After a trip, a return spring has to bring each of the three handles of a miniature circuit breaker down from on to off; 900,000 are needed a year. It sits round a fixed 4 mm boss on the handle's axis, in 3.5 mm of room between the case's wall and the handle, and works between a fixed 2 mm peg, 4 mm behind and 3.7 mm below the axis and 1.9 mm high from the wall, and a 1.6 mm peg standing 1.4 mm out of the handle. That peg is 4.95 mm from the axis, 45° below straight forward when off, and swings up by 90°; the spring must still press on it when off, yet all three together may add only about 1 N at the handles' bar, 12.8 mm from the axis.

A torsion spring fits the flat, ring-shaped room and turns about the handle's own axis. Five turns of 0.35 mm hard stainless wire on a 5 mm mean diameter give 1.7 N mm per radian (190,000 × 0.35⁴ / (64 × 5 × 5.2)).

It is fitted with 50° of preload, so 1.5 N mm remains when off. The 90° swing raises this to 4.2 N mm, and three springs then add 3 × 4.2 / 12.8 = 1 N at the bar. Bending stress is about 1,000 MPa (32 × 4.2 / (π × 0.35³)), which hard-drawn wire takes.

Raising the handle winds the coil tighter, and its inside shrinks from 4.65 to 4.4 mm, still free of the boss. A 0.5 mm pitch leaves 0.15 mm between turns so that they don't rub, and the coil is 2.85 mm long. The two 5 mm legs lie in line when off, pointing opposite ways, and rest on top of their pegs.

The model, in CadQuery:

```python
"""Handle spring, drawn as fitted, with the handle off.

The origin lies on the handle's axis, 0.4 mm from the case's wall.
X points down, Y forward and Z from the wall toward the handle.
"""

import cadquery as cq

RETURNS = {"handle": (0.35, 5, 0.5, 50), "latch": (0.3, 5, -0.4, 40)}
RETURN_R, RETURN_LEG = 2.5, 5


def wire(d, path):
    start = cq.Plane(origin=path.positionAt(0), normal=path.tangentAt(0))
    return cq.Workplane(start).circle(d / 2).sweep(path, transition="transformed")


def return_path(name):
    _, turns, pitch, _ = RETURNS[name]
    coil = cq.Wire.makeHelix(abs(pitch), turns * abs(pitch), RETURN_R, lefthand=pitch < 0).Edges()[0]
    start, end = coil.positionAt(0), coil.positionAt(1)
    return cq.Wire.assembleEdges(
        [
            cq.Edge.makeLine(start - coil.tangentAt(0) * RETURN_LEG, start),
            coil,
            cq.Edge.makeLine(end, end + coil.tangentAt(1) * RETURN_LEG),
        ]
    )


name = "handle"

result = wire(RETURNS[name][0], return_path(name))
```
